This part holds the front bearing of a small lathe's spindle above a slotted bed. Datum: x = 0 at its rear face, y = 0 on the bed's centre line, z = 0 on the bed's top.

- Bearing 6001 (28 outside, 8 wide), axis along x at y = 0, z = 150, between x = 2.5 and 10.5. It locates the spindle both ways.
- Load at the bearing: 20 N radial, plus hand pushes along x.
- Bed slots for M3 nuts run along x at y = 0 and y = -30, 5.2 wide.
- A display carrier bears on a front edge that leans back 10 degrees, through y = -22.4 at z = 125 and y = -31 at z = 76. Its 2.5 mm screws are at x = 4.
- Room: a 40 mm hub turns on the axis from x = 16. Near the bed, screw heads begin at y = 18.6 and a wall at x = 42.1.
- Indoors; 40 a year, no mould.

With no mould allowed, I print it in PA12 powder. Sintered nylon is about as strong across the layers as along them, which suits a plate with lugs standing out of its face. Only the bearing's seat and the circlip's groove are machined.

The plate is 11 mm thick. A 35 mm boss adds 3 mm at the bearing, ending 2 mm short of the turning hub. The seat is 27.95 for a light press. A shoulder with a 23 mm hole stops the bearing on one side and a 28 mm bore circlip on the other, so it locates both ways.

The front leg follows the carrier's 10 degree line and has its two pilot holes. A window between the legs leaves a 10.5 mm foot, where the centre screw's head sits. The second screw is in a lug at y = -30. Tongues 4.9 wide enter both slots. A gusset, 31 long and 47 high, stiffens the back leg against pushes along x.

The part in CadQuery (millimetres):

```python
"""Front upright."""

import math
import cadquery as cq

SLOT_PITCH = 30
KEY_W, KEY_H = 4.9, 0.8  # tongue that lines a foot up with a slot
M3_CLEAR = 3.4
PILOT_25 = 2.0
FOOT_H = 10.5
CENTRE_H = 150
UPRIGHT_T = 11
HEAD_HALF, HEAD_H, HEAD_R = 18, 170, 8
LEG_Y, LEG_W, LEG_SLANT, TOE_Y = -35, 16, 10, -45
WINDOW_Y, WINDOW_H, WINDOW_R = 9, 128, 6.5
BOSS_D, BOSS_T = 35, 3
LUG_W, LUG_L, LUG_HOLE = 12, 15.5, 11.5
GUSSET_L, GUSSET_H = 31, 47
GUSSET_WINDOW = [(1, FOOT_H), (23, FOOT_H), (1, 36)]
BEARING_W = 8
BEARING_SHOULDER = 23
FRONT_SEAT_D = 27.95
FRONT_SEAT_L = 11.5
BORE_GROOVE_D = 29.4
BORE_GROOVE_W = 1.3
ARM_SCREW_X = 4
ARM_H = (125, 76)
RIGHT = (1, 0, 0)


def polar(radius, angle):
    return radius * math.cos(math.radians(angle)), radius * math.sin(math.radians(angle))


def outline(*corners):
    """A closed outline through (u, v) or (u, v, corner radius)."""
    points = [c[:2] for c in corners]
    sketch = cq.Sketch().polygon([*points, points[0]])
    for u, v, radius in (c for c in corners if len(c) == 3):
        sketch = sketch.vertices(cq.selectors.NearestToPointSelector((u, v, 0))).fillet(radius).reset()
    return sketch


def leg_y(h):
    """The slanted front edge of an upright at height h."""
    return -HEAD_HALF - (CENTRE_H - h) * math.tan(math.radians(LEG_SLANT))


def leg_plane(h):
    """On that edge of the upright, at a carrier screw, looking out."""
    return cq.Plane((ARM_SCREW_X, leg_y(h), h), RIGHT, (0, *polar(1, 180 - LEG_SLANT)))


def upright_plate():
    """The plate: a slanted front leg, an upright back leg, and a window between."""
    knee = CENTRE_H + (LEG_Y + HEAD_HALF) / math.tan(math.radians(LEG_SLANT))
    plate = outline(
        (TOE_Y, 0),
        (HEAD_HALF, 0),
        (HEAD_HALF, HEAD_H, HEAD_R),
        (-HEAD_HALF, HEAD_H, HEAD_R),
        (-HEAD_HALF, CENTRE_H, 40),
        (LEG_Y, knee, 60),
        (LEG_Y, FOOT_H),
        (TOE_Y, FOOT_H, 1),
    )
    window = outline(
        (WINDOW_Y, FOOT_H),
        (WINDOW_Y, WINDOW_H, WINDOW_R),
        (leg_y(WINDOW_H) + LEG_W, WINDOW_H, WINDOW_R),
        (LEG_Y + LEG_W, knee, 60),
        (LEG_Y + LEG_W, FOOT_H),
    )
    keys = (
        cq.Workplane("YZ")
        .pushPoints([(0, 0), (-SLOT_PITCH, 0)])
        .rect(KEY_W, 2 * KEY_H)
        .extrude(UPRIGHT_T)
    )
    return (
        cq.Workplane("YZ")
        .placeSketch(plate)
        .extrude(UPRIGHT_T)
        .cut(cq.Workplane("YZ").placeSketch(window).extrude(UPRIGHT_T))
        .union(keys)
    )


def bearing_bore():
    """From its mouth at the boss back through the plate, with a lead-in, a ring groove and a shoulder."""
    r, groove_r, shoulder_r = FRONT_SEAT_D / 2, BORE_GROOVE_D / 2, BEARING_SHOULDER / 2
    groove = BEARING_W - FRONT_SEAT_L
    back = -(UPRIGHT_T + BOSS_T)
    return (
        cq.Workplane("XY", origin=(UPRIGHT_T + BOSS_T, 0, CENTRE_H))
        .polyline([
            (0, 0),
            (0, r + 0.5),
            (-0.5, r),
            (groove + BORE_GROOVE_W, r),
            (groove + BORE_GROOVE_W, groove_r),
            (groove, groove_r),
            (groove, r),
            (-FRONT_SEAT_L, r),
            (-FRONT_SEAT_L, shoulder_r),
            (back, shoulder_r),
            (back, 0),
        ])
        .close()
        .revolve(360, (0, 0, 0), (1, 0, 0))
    )


boss = cq.Workplane("YZ", origin=(UPRIGHT_T, 0, CENTRE_H)).circle(BOSS_D / 2).extrude(BOSS_T)

gusset_plane = cq.Workplane("XZ", origin=(UPRIGHT_T, HEAD_HALF, 0))
gusset = outline((0, 0), (GUSSET_L, 0), (GUSSET_L, FOOT_H + 1), (0, GUSSET_H))
window = outline(GUSSET_WINDOW[0], (*GUSSET_WINDOW[1], 2), (*GUSSET_WINDOW[2], 3))
web = (
    gusset_plane.placeSketch(gusset)
    .extrude(HEAD_HALF - WINDOW_Y)
    .cut(gusset_plane.placeSketch(window).extrude(HEAD_HALF - WINDOW_Y))
)

lug = cq.Workplane("XY", origin=(UPRIGHT_T + LUG_L / 2, -SLOT_PITCH, 0)).box(
    LUG_L, LUG_W, FOOT_H, centered=(True, True, False)
)

foot_screws = (
    cq.Workplane("XY", origin=(0, 0, FOOT_H))
    .pushPoints([(UPRIGHT_T + LUG_HOLE, -SLOT_PITCH), (UPRIGHT_T / 2 + 1, 0)])
    .circle(M3_CLEAR / 2)
    .extrude(-(FOOT_H + KEY_H))
)

upright = upright_plate().union(boss).cut(bearing_bore()).union(web).union(lug).cut(foot_screws)
for h in ARM_H:
    upright = upright.cut(cq.Workplane(leg_plane(h)).circle(PILOT_25 / 2).extrude(-9))

result = upright
```
